A pool robot trails a floating line so that its owner can pull it out by a grab ring at the surface. The ring is closed from two shells; design one that serves for both, as 100,000 are needed a year. Take the joint plane and the ring's centre as datum. A 3.5 mm floating line is looped through an eye at the edge and hitched round it, and needs a hole of at least 10 mm. Four fingers of an adult must fit through the ring. The wet robot pulls with up to 50 N. The ring must stay afloat even if it leaks, in chlorinated water and full sun.

Polypropylene is lighter than water, so the ring floats even when flooded; the sun calls for a UV-stabilised grade. Injection moulded as a hollow shell with 1.6 mm walls, each half also encloses about 270 × 4.8 × 2.4 mm = 3 cm³ of air.

The ring is 94 mm across with a band 8 mm wide; each half is 4 mm high once welded, its outer edges rounded by 2.4 mm for the hand. The eye has a 12 mm hole and stands inside the outline, leaving 58 mm of depth for fingers.

Pulled across its diameter by 50 N, the closed ring of 43 mm mean radius bends with 0.318 × 50 × 43 = 684 N·mm. The hollow 8 × 8 mm section, with its corners rounded, has about 60 mm³, so the stress is about 11 MPa.

A peg on one side and a socket on the other make the half fit its own copy turned over. The flat rims are then welded on a hot plate, which costs each half about 0.5 mm. The 1.6 mm rims, round the eye's hole too, are therefore moulded 0.5 mm beyond the joint plane. If they ended at that plane, the shells would close by 1 mm, and the 2 mm peg would need a socket 3 mm deep; it would meet the floor at 2.4 mm and hold the rims 0.6 mm apart. With the spare height melted away, the shells meet at the joint plane and the peg ends 0.4 mm short of the floor. The hot plate needs a hole that clears the peg.

CAD program (FreeCAD, mm):

```python
"""Float half."""

import math
import FreeCAD as App
import Part
from FreeCAD import Vector

DRAFT = 1.0
FLOAT_R, FLOAT_W, FLOAT_HALF, EYE_R, EYE_HOLE_R, EYE_Y = 47, 8, 4, 13, 6, -32.5
WELD_MELT = 0.5  # the rims stand this far beyond the joint plane, and lose it in the weld


def tan(degrees):
    return math.tan(math.radians(degrees))


def opening(inset, z):
    """Wire at z around the space inside the ring, above the eye, with its two corners rounded."""
    ring_r = FLOAT_R - FLOAT_W + inset
    eye_r = EYE_R - inset
    corner_r = 3 + inset
    eye = Vector(0, EYE_Y, z)

    # centre of the corner rounding, tangent to the ring and the eye
    to_ring, to_eye = ring_r - corner_r, eye_r + corner_r
    y = (to_ring**2 - to_eye**2 + EYE_Y**2) / (2 * EYE_Y)
    x = math.sqrt(to_ring**2 - y**2)

    def corner(side):
        centre = Vector(side * x, y, z)
        outward = Vector(side * x, y, 0).normalize()
        inward = (eye - centre).normalize()
        halfway = (outward + inward).normalize()
        return [centre + d * corner_r for d in (outward, halfway, inward)]

    right, left = corner(1), corner(-1)
    arcs = [
        Part.Arc(right[0], Vector(0, ring_r, z), left[0]),
        Part.Arc(left[0], left[1], left[2]),
        Part.Arc(left[2], eye + Vector(0, eye_r, 0), right[2]),
        Part.Arc(right[2], right[1], right[0]),
    ]
    return Part.Wire([arc.toShape() for arc in arcs])


def post(diameter, x, z0, z1):
    """A round boss or core pin with that diameter, from z0 up to z1."""
    return Part.makeCylinder(diameter / 2, z1 - z0, Vector(x, 0, z0))


def float_body(inset):
    """One half of the hollow ring and its eye, moved in by inset; origin on the weld."""
    top = FLOAT_HALF - inset
    height = top + WELD_MELT
    taper = height * tan(DRAFT)

    outer_r = FLOAT_R - inset
    hole_r = EYE_HOLE_R + inset
    body = Part.makeCone(outer_r, outer_r - taper, height, Vector(0, 0, -WELD_MELT))
    inside = Part.makeLoft([opening(inset, -WELD_MELT), opening(inset + taper, top)], True, True)
    eye_hole = Part.makeCone(hole_r, hole_r + taper, height, Vector(0, EYE_Y, -WELD_MELT))
    body = body.cut(inside).cut(eye_hole)

    rims = [e for e in body.Edges if e.CenterOfMass.z > top - 0.01]
    return body.makeFillet(2.4 - inset, rims)


middle = FLOAT_R - FLOAT_W / 2
part = float_body(0).cut(float_body(1.6))

# a peg and a socket locate the two halves
for x in (middle, -middle):
    part = part.fuse(post(5.4, x, 0, FLOAT_HALF - 1.2))
part = part.fuse(post(2.4, middle, -2, 0))
part = part.cut(post(2.5, -middle, 0, 2.4))

result = part.removeSplitter()
Part.show(result)
```
